- Insulates four live terminal lugs from the transformer coil they are mounted on.
- Datum: the axis of the coil's bowed end, and the coil's mid-height.
- It lies on the coil's 0.5 mm paper cover, a round face of 127.6 mm radius and 84 mm high. About 18.7° either side of the middle, the face turns away into 20 mm corners.
- The lugs' flat legs press on its outside. They are 10.5 mm wide, centred at ±4.75° and ±14.25°, and reach from 29.4 mm above mid-height to 10.6 mm below.
- A copper lead is soldered to the lower end of each leg with this part already in place.
- Up to 480 V between lugs; 2.5 kV test to other windings.
- Class 105 insulation; 5,000 pieces a year.

Soldering decides the material. The iron works right over this sheet, with the coil's paper close behind, so I take aramid paper, which stands that heat without charring.

It is 0.8 mm thick. With the cover that puts 1.3 mm of insulation under every lug and joint. There are no openings at all: a hole behind a joint would let solder or a wire end reach the coil's cover.

The outer lugs' edges lie about 16.6° from the middle. I let the sheet span 38° in all, which carries it some 5 mm past them. It overhangs the round face by less than 1 mm at each side, so it still lies flat. Its height is the coil's full 84 mm, so it also backs the leads down to the rim.

The blank is a plain rectangle, die-cut and rolled to the 127.6 mm radius.

The part in build123d (millimetres):

```python
"""Primary backing. The origin is the coil's centre at mid-height, with z up; the axis of the bowed end stands at x = 0, y = -50."""

from collections import namedtuple
from math import radians
from build123d import *

TONGUE = 57.15
HEIGHT = 152.4
LEG = TONGUE / 2
CORE_H = 5 * LEG
WINDOW_H = 3 * LEG
MID_Z = HEIGHT - CORE_H / 2
FRONT, BACK, TOP, BOTTOM = -1, 1, 1, -1
COIL_H, BOW_CENTRE = 84, 50
PAPER = 0.15
TUBE_WALL = 1.5
BARRIER_T = 0.5
ENAMEL = 0.12
EVEN, LAY = Vector(1, 1, 1), Vector(1, 1, 0.7)  # how a contour grows under paper, and under wire
BORE = Vector(29, 102, 1)  # 0.85 over the tongue, and at its corners 0.7 over the stack
TUBE = BORE + EVEN * TUBE_WALL
Winding = namedtuple("Winding", "inner outer layers turns gauge start")


def wound(inner, count, turns, gauge, start):
    """A winding on a contour, with the inner and outer contour of each layer."""
    layer = LAY * (AWG[gauge] + ENAMEL)
    pitch = layer + EVEN * PAPER
    layers = [(inner + pitch * n, inner + pitch * n + layer) for n in range(count)]
    return Winding(inner, layers[-1][1], layers, turns, gauge, start)


PRIMARY_TURNS, SECONDARY_TURNS, AWG = 147, 75, {15: 1.45, 14: 1.63, 10: 2.59}
INNER_PRIMARY = wound(TUBE, 4, PRIMARY_TURNS, 15, BOTTOM)
SECONDARY = wound(INNER_PRIMARY.outer + EVEN * BARRIER_T, 3, SECONDARY_TURNS, 10, TOP)
OUTER_PRIMARY = wound(SECONDARY.outer + EVEN * BARRIER_T, 4, PRIMARY_TURNS, 14, BOTTOM)
COVER = OUTER_PRIMARY.outer + EVEN * BARRIER_T
LINER_T = 0.5
COIL_Z = MID_Z - WINDOW_H / 2 + LINER_T + COIL_H / 2  # it sits on the lower yoke
LUG_T = 2.3
LUG_W = 10.5
LUG_LEG = 40
LUG_R = 2
LUG_Z = 110
LUG_STEP = 9.5
FORK_L = 8
FORK_Z = LUG_Z - LUG_LEG
Ply = namedtuple("Ply", "radius thickness opening")
BACKING = Ply(COVER.Y, 0.8, 0)
PAD = Ply(BACKING.radius + BACKING.thickness, 2.4, LUG_LEG)
STRIP = Ply(PAD.radius + PAD.thickness, 1.6, LUG_T + LUG_R)
BOARD_ARC = {FRONT: 31, BACK: 38}
LUG_PLAY = 0.1
CHANNEL_W, LEAD_R = 4.4, 8  # the leads lie in channels through pad and strip
RIM_STEPS, HOOK_STEPS, HOOK_Z = -0.2, 1.3, FORK_Z - 14  # X1's way along the rim, and its hook under the wrap
START, FINISH = 0.25, 0.75  # where in a winding's build its two ends come out
Terminal = namedtuple("Terminal", "side steps winding depth end lead_steps lift lead_length")
TERMINALS = {  # all are wound the same way round
    "H1": Terminal(BACK, -1.5, "Inner primary", START, BOTTOM, -1.3, 5, 66),
    "H3": Terminal(BACK, -0.5, "Outer primary", START, BOTTOM, 0, 5, 54),
    "H2": Terminal(BACK, 0.5, "Inner primary", FINISH, BOTTOM, 0.5, 5, 62),
    "H4": Terminal(BACK, 1.5, "Outer primary", FINISH, BOTTOM, 0.9, 5, 54),
    "X2": Terminal(FRONT, -0.5, "Secondary", FINISH, BOTTOM, 0.3, 7, 62),
    "X1": Terminal(FRONT, 0.5, "Secondary", START, TOP, -0.8, 3, 144)}


def fan(side, steps, radius, z):
    """A place on a bowed end of the coil, with its y pointing outward."""
    return Rot(Z=90 - 90 * side) * Pos(0, -BOW_CENTRE) * Rot(Z=-side * steps * LUG_STEP) * Pos(0, radius, z)


def route(t):
    """Steps and height of a lead's bends at the board. From above it runs along the rim, down past its lug, and hooks up."""
    over = COIL_Z + t.end * (COIL_H / 2 + t.lift)
    return [(RIM_STEPS, over), (HOOK_STEPS, over), (HOOK_STEPS, HOOK_Z), (t.steps, HOOK_Z)] if t.end == TOP else [(t.steps, over)]


def cutouts(side, ply):
    """Each lug's opening with its lead's channel, and the steps at which the middle of the two lies."""
    step = side * STRIP.radius * radians(LUG_STEP)
    for t in TERMINALS.values():
        if t.side == side and ply.opening:
            middle = (t.steps + HOOK_STEPS) / 2 if t.end == TOP else t.steps
            way = [((steps - middle) * step, z) for steps, z in (*route(t), (t.steps, FORK_Z + FORK_L))]
            with BuildSketch() as cutout:
                with BuildLine():
                    if t.end == TOP:
                        FilletPolyline(way, radius=LEAD_R)
                    else:
                        Line(way)
                trace(line_width=CHANNEL_W)
                with Locations(((t.steps - middle) * step, LUG_Z - ply.opening / 2)):
                    Rectangle(LUG_W + 2 * LUG_PLAY, ply.opening + 2 * LUG_PLAY)
            yield middle, Pos(Y=-COIL_Z) * cutout.sketch


side = BACK
ply = BACKING

cuts = [fan(side, steps, ply.radius, 0) * Rot(X=90) * cutout for steps, cutout in cutouts(side, ply)]
edge = fan(side, side * BOARD_ARC[side] / 2 / LUG_STEP, ply.radius + ply.thickness / 2, 0)
with BuildPart() as sheet:
    with BuildSketch(Plane(edge * Plane.YZ.location)):
        Rectangle(ply.thickness, COIL_H)
    revolve(axis=Axis((0, -side * BOW_CENTRE, 0), (0, 0, 1)), revolution_arc=BOARD_ARC[side])
    for cut in cuts:
        extrude(cut, amount=2 * ply.thickness, both=True, mode=Mode.SUBTRACT)

result = sheet.part
```
